Inside the steel guard of a surgical mill, a tube slides 18 mm back and forth. This part supports the tube once a cut bends it, but must not guide it otherwise. Distances run from the guard's front mouth.

- Guard's bore: 8.9 mm at the mouth, 8.6 mm from 25.15 to 26.9 mm, 8.85 mm to 28 mm, 8.6 mm to 32 mm, then 8 mm.
- It has to go in from the mouth and stay in when heat relaxes its fit.
- Sliding tube: 7.5 mm, ground steel. It may run up to 0.08 mm off the guard's axis, and it enters from the rear whenever the guard is put on.
- No steel may rub on steel here.
- Saline, bone chips, and steam at 134 °C.
- 600 a year.

The tube may sit 0.08 mm off centre, so the fitted bore has to be about 0.16 mm over its 7.5 mm. Less would make this a third guide that fights the slide; more would give away support at the tip.

PPSU stands the steam and runs on steel without marking it. The outside is 8.64 mm, a 0.04 mm press in the 8.6 mm seat. In a wall this thin nearly all of that press reaches the bore, so it is turned to 7.7 mm and closes to about 7.66. The wall is 0.47 mm.

Heat will ease the press, so it is not trusted alone. A barb of 8.8 mm at the front snaps through the narrow land into the 8.85 mm groove, and the 8 mm bore stops the rear end.

The bush is 5 mm long. Its rear mouth opens to 8 mm to lead the tube in, and its rear outside tapers to 8.4 mm for pressing.

The model, in OpenSCAD:

```openscad
// Guard bush. Its origin is the middle of its front end, 27 mm behind the guard's mouth; X points to the rear.

$fn = 96;

PRESS = 0.04;
GUARD_SEAT_D = 8.6;  // the seat in the guard's bore
GUARD_BUSH_D = GUARD_SEAT_D + PRESS;  // as turned, before it is pressed in
GUARD_BUSH_BORE = 7.7;

// outside, from the front end
barb = 1;
barb_d = 8.8;
seat = 3.5;
lead = 0.5;
lead_d = 8.4;

// inside, from the front end
bore = 4.4;
bore_lead = 0.6;
bore_lead_d = 8;

// The half section of the bush: radius, station.
module half_section() {
    polygon([
        [GUARD_BUSH_BORE / 2, 0],
        [barb_d / 2, 0],
        [GUARD_BUSH_D / 2, barb],
        [GUARD_BUSH_D / 2, barb + seat],
        [lead_d / 2, barb + seat + lead],
        [bore_lead_d / 2, bore + bore_lead],
        [GUARD_BUSH_BORE / 2, bore]
    ]);
}

rotate([0, 90, 0])
    rotate_extrude()
        half_section();
```
